Fingers and loose leads must stay out of a gear mesh at the wrist of a rover's arm, which has one such mesh on each side; two guards are needed a year. Along the forearm from the wrist's axis, the pinion lies from 37 to 61 mm and is 41 mm across, with its teeth ending 6.8 mm below the plane where the guard goes. The only support is the end of a motor's mount, from 64 to 73.5 mm, with two M4 screws at 68.8 mm, 20.5 mm to either side of the middle. A hand may lean on the free end with 50 N, and the guard must not touch the teeth.

A flat plate clears the pinion, since the support's face already stands above the teeth, but it would keep fingers out only from above. The mesh lies 40 to 44 mm below the plate, where a finger would still reach it from the front and both sides. So the guard has walls under it on these three sides: the side walls 23 to 26 mm from the middle, in line with the mount and ending 0.5 mm before it, the front wall 30 to 33 mm from the wrist's axis, clear of the pinion and of the screw heads in its mating wheel. Their feet follow the mating wheel's face and teeth, 2 mm off; where the side walls pass that wheel, they go on to 0.5 mm off the forearm's plate, which lies 54 mm below. The guard is a 70 mm disc, 3.04 mm thick, in one piece with its 3 mm walls, milled from aluminium bar and tumbled. The side walls are deeper than they are apart, which is hard to fold from sheet, and plastic would creep under the two screws, which also hold the mount. A round outline has no corner to catch a lead.

Its middle lies 47 mm from the wrist's axis, so it covers from 12 to 82 mm: the whole pinion and the mesh beneath it, with room for the heads of its own screws. Two 4.5 mm holes take these. The disc has no other opening. Two slots over the pinion, 7 mm wide, would save 2 g, but its teeth lie only 10 mm below the outer face, where ISO 13857 asks for 20 mm behind such a slot; the wrist's 4.5 mm leads would pass through as well.

It is held at one end only, so the lean decides the thickness. With 50 N at the free edge, 52 mm out from the mount, the disc sees about 28 MPa where the side walls end. The edge gives roughly 0.1 mm, far less than the 6.8 mm to the teeth, and than the 2 mm that the walls keep off the mating wheel.

CAD program (FreeCAD, mm):

```python
"""Pinion guard. The origin is the disc's middle, 47 mm from the wrist's axis; x runs along the forearm toward the motor, and z = 0 lies on the mount."""

import FreeCAD as App
import Part
from FreeCAD import Vector
from math import pi

PLATE = 3.04
HEAVY = 9.53
CLEAR = {3: 3.4, 4: 4.5, 5: 5.5, 6: 6.6, 8: 9}
WRIST_PLATE_AT = 64
WRIST_PLATE_SCREWS = (-20.5, 20.5)
GUARD, GUARD_AT = 70, 47
WALL, WALL_FRONT, WALL_SIDE, WALL_CORNER, WALL_DEPTH = 3, 30, 26, 9, 53.8  # thickness; outer faces from the wrist's axis and from the middle; outer radius; depth
WHEEL_ROOM = [(0, 0, -60), (52.2, 0, -60), (52.2, 0, -40.3), (34.9, 0, -35.2), (34.9, 0, -41.3), (0, 0, -41.3)]  # half section of the mating wheel with 2 mm round it


def line(x1, y1, x2, y2):
    return Part.LineSegment(Vector(x1, y1, 0), Vector(x2, y2, 0)).toShape()


def arc(x, y, r, start, end):
    return Part.Arc(Part.Circle(Vector(x, y, 0), Vector(0, 0, 1), r), start, end).toShape()


def guard_walls():
    """The outline of the front wall and the two side walls, which end 0.5 before the mount."""
    x, y, end = WALL_FRONT + WALL_CORNER - GUARD_AT, WALL_SIDE - WALL_CORNER, WRIST_PLATE_AT - 0.5 - GUARD_AT
    front = WALL_FRONT - GUARD_AT
    inside = WALL_SIDE - WALL
    return Part.Face(Part.Wire([
        line(end, inside, end, WALL_SIDE),
        line(end, WALL_SIDE, x, WALL_SIDE),
        arc(x, y, WALL_CORNER, pi / 2, pi),
        line(front, y, front, -y),
        arc(x, -y, WALL_CORNER, pi, 3 * pi / 2),
        line(x, -WALL_SIDE, end, -WALL_SIDE),
        line(end, -WALL_SIDE, end, -inside),
        line(end, -inside, x, -inside),
        arc(x, -y, WALL_CORNER - WALL, pi, 3 * pi / 2),
        line(front + WALL, -y, front + WALL, y),
        arc(x, y, WALL_CORNER - WALL, pi / 2, pi),
        line(x, inside, end, inside),
    ]))


def guard_screws():
    return [(WRIST_PLATE_AT + HEAVY / 2 - GUARD_AT, y) for y in WRIST_PLATE_SCREWS]


part = Part.makeCylinder(GUARD / 2, PLATE)
for x, y in guard_screws():
    part = part.cut(Part.makeCylinder(CLEAR[4] / 2, PLATE + 2, Vector(x, y, -1)))
part = part.fuse(guard_walls().extrude(Vector(0, 0, -WALL_DEPTH))).removeSplitter()

# the wrist's axis, on which the mating wheel turns
section = Part.Face(Part.makePolygon([Vector(*p) for p in WHEEL_ROOM + WHEEL_ROOM[:1]]))
wheel = section.revolve(Vector(0, 0, 0), Vector(0, 0, 1), 360)
part = part.cut(wheel.translated(Vector(-GUARD_AT, 0, 0)))

result = part.removeSplitter()
Part.show(result)
```
